One end of a swivel drive's travel is set by a stop that can be moved round the drive's axis, and this part carries it. It sits on a face, z = 0, in which a ring-shaped slot runs between 26.5 and 33.5 mm diameter. Under the slot's lips, from z = 3 mm, lies a toothed clamp with a stem 5 mm wide; an M3 x 16 screw pulls it up at a radius of 15 mm, 45 degrees from the top toward -x. An M8 x 1 stop screw stands parallel to y at x = -20, z = -6. A lever with a 20 mm hub turns inside, between z = -10 and -1, and strikes the screw with 1.66 N m, or about 180 N at impact. The part may swing out to a radius of 37 mm. It also takes a switch bracket with an M2 screw. There is one a module, for 1,500 modules a year.

The stop must not rock or creep, so the slot itself guides it. Two curved prongs, 4.6 mm long, fill the slot with 0.04 mm of play a side and straddle the clamp's stem with 0.06 mm. The clamp's teeth then hold the angle, and the screw only keeps them in mesh.

The body is 12 mm thick, which puts 2 mm of metal on each side of the M8 x 1 thread, but only 1.6 mm where the bracket's groove, 0.5 mm deep, runs along it. The thread is 7.4 mm long. Toward the axis the outline keeps about 1 mm clear of the lever's hub. The M3 head is sunk 3 mm.

An outline with curved prongs, a stepped fork and a pocket would need many milling set-ups, so I choose metal injection moulding in 316, with 0.5 degrees of draft. Prongs are finish-milled and threads tapped.

The M2 hole for the bracket breaks into the stop thread, so its screw may enter only about 2 mm.

CAD program (FreeCAD, mm):

```python
"""Right stop holder."""

import FreeCAD as App
import Part
from FreeCAD import Vector
from math import cos, radians, sin, tan

DRUM_D = 58
EDGE = 0.3
RING_D = 56
RING_BORE = 33.5
LIP_T = 3
BOSS_D = 26.5
DRAFT = 0.5
HOLDER_T = 12
HOLDER_TOP = 17
HOLDER_BOTTOM = 9.6
HOLDER_OUT = 25
HOLDER_BULGE = 1
HOLDER_OUTLINE = [(5.6, 9.5), (7.7, 7.9), (9.4, 7.1), (11.5, 7.1), (16.4, HOLDER_BOTTOM), (HOLDER_OUT + 2, HOLDER_BOTTOM), (HOLDER_OUT + 2, HOLDER_TOP), (10, HOLDER_TOP)]
BRACKET_POCKET, BRACKET_POCKET_DEPTH = [(9.9, 15.1), (13.9, 14.4), (13.9, 16.3), (10.6, 16.3)], 3
BRACKET_SCREW, BRACKET_GROOVE, BRACKET_GROOVE_DEPTH = (18, 13), (20.4, 23), 0.5  # M2 and groove for a switch bracket
CLAMP_R = 15
CLAMP_ANGLE = 45
CLAMP_HOLE = 3.2
CLAMP_SINK_D = 5.7
CLAMP_SINK = 3
TONGUE_L, TONGUE_GAP, TONGUE_PLAY = 4.6, 3.4, 0.04  # two prongs fill the slot between boss and ring, and straddle the clamp's stem
STEM_W = 5
STEM_PLAY = 0.06
STOP_D = 8
STOP_X = 20
STOP_Z = -HOLDER_T / 2


def polar(r, angle):
    """The point at that angle from the top, toward +x."""
    return r * sin(radians(angle)), r * cos(radians(angle))


def mirrored(half):
    return half + [(-x, y) for x, y in reversed(half)]


def inset(points, distance):
    """A counterclockwise outline with its sides moved inward."""
    moved = []
    for k, (x, y) in enumerate(points):
        before, after = points[k - 1], points[(k + 1) % len(points)]
        a = Vector(before[1] - y, x - before[0], 0).normalize()
        b = Vector(y - after[1], after[0] - x, 0).normalize()
        way = (a + b) * (distance / (1 + a.dot(b)))
        moved.append((x + way.x, y + way.y))
    return moved


def outline_at(points, z):
    """A closed outline at height z."""
    return Part.makePolygon([Vector(x, y, z) for x, y in points + points[:1]])


TONGUE_IN, TONGUE_OUT = BOSS_D + 2 * TONGUE_PLAY, RING_BORE - 2 * TONGUE_PLAY
FORK_HALF, FORK_FLOOR = (STEM_W + STEM_PLAY) / 2, LIP_T - 0.1
FORK = [(TONGUE_GAP / 2, 0), (TONGUE_GAP / 2 + 0.05, FORK_FLOOR), (FORK_HALF, FORK_FLOOR), (FORK_HALF, TONGUE_L - EDGE), (FORK_HALF + EDGE, TONGUE_L)]


def holder_blank():
    """The left holder without its threads."""
    def arc(d, way):
        straight = Part.makeCylinder(d / 2, TONGUE_L - EDGE)
        edge = Part.makeCone(d / 2, d / 2 - way * EDGE, EDGE, Vector(0, 0, TONGUE_L - EDGE))
        return straight.fuse(edge)

    (g0, g1), deep = BRACKET_GROOVE, BRACKET_GROOVE_DEPTH
    small = inset(HOLDER_OUTLINE, HOLDER_T * tan(radians(DRAFT)))
    piece = Part.makeLoft([
        outline_at(small, -1.5 * HOLDER_T),
        outline_at(HOLDER_OUTLINE, -HOLDER_T / 2),
        outline_at(small, HOLDER_T / 2),
    ], True, True)

    side = [(HOLDER_OUT, 0), (HOLDER_OUT, TONGUE_L), (0, TONGUE_L), (0, -HOLDER_T), (g0, -HOLDER_T), (g0 + deep, deep - HOLDER_T), (g1 - deep, deep - HOLDER_T),
            (g1, -HOLDER_T), (HOLDER_OUT, -HOLDER_T)]
    lines = Part.makePolygon([Vector(x, 0, z) for x, z in side])
    bulge = Part.Arc(Vector(HOLDER_OUT, 0, -HOLDER_T), Vector(HOLDER_OUT + HOLDER_BULGE, 0, -HOLDER_T / 2), Vector(HOLDER_OUT, 0, 0)).toShape()
    profile = Part.Face(Part.Wire(lines.Edges + [bulge]))
    piece = piece.common(profile.extrude(Vector(0, 2 * HOLDER_TOP, 0)))

    drum = Part.makeCylinder(DRUM_D, HOLDER_T, Vector(0, 0, -HOLDER_T))
    piece = piece.common(drum.fuse(arc(TONGUE_OUT, 1)))
    piece = piece.cut(arc(TONGUE_IN, -1))

    fork = mirrored(FORK)
    fork = Part.Face(Part.makePolygon([Vector(x, 0, z) for x, z in fork + fork[:1]]))
    fork = fork.extrude(Vector(0, RING_D / 2, 0))
    piece = piece.cut(fork.rotated(Vector(0, 0, 0), Vector(0, 0, 1), -CLAMP_ANGLE))

    pocket = Part.Face(outline_at(BRACKET_POCKET, -HOLDER_T))
    piece = piece.cut(pocket.extrude(Vector(0, 0, BRACKET_POCKET_DEPTH)))

    clamp = Vector(*polar(CLAMP_R, CLAMP_ANGLE), -HOLDER_T)
    piece = piece.cut(Part.makeCylinder(CLAMP_HOLE / 2, HOLDER_T, clamp))
    piece = piece.cut(Part.makeCylinder(CLAMP_SINK_D / 2, CLAMP_SINK, clamp))
    return piece.removeSplitter()


def make_left_stop_holder():
    piece = holder_blank()
    piece = piece.cut(Part.makeCylinder(STOP_D / 2, 2 * HOLDER_TOP, Vector(STOP_X, 0, STOP_Z), Vector(0, 1, 0)))
    piece = piece.cut(Part.makeCylinder(1, STOP_Z + HOLDER_T, Vector(*BRACKET_SCREW, -HOLDER_T)))
    return piece.removeSplitter()


left = make_left_stop_holder()
result = left.mirror(Vector(0, 0, 0), Vector(1, 0, 0))
Part.show(result)
```
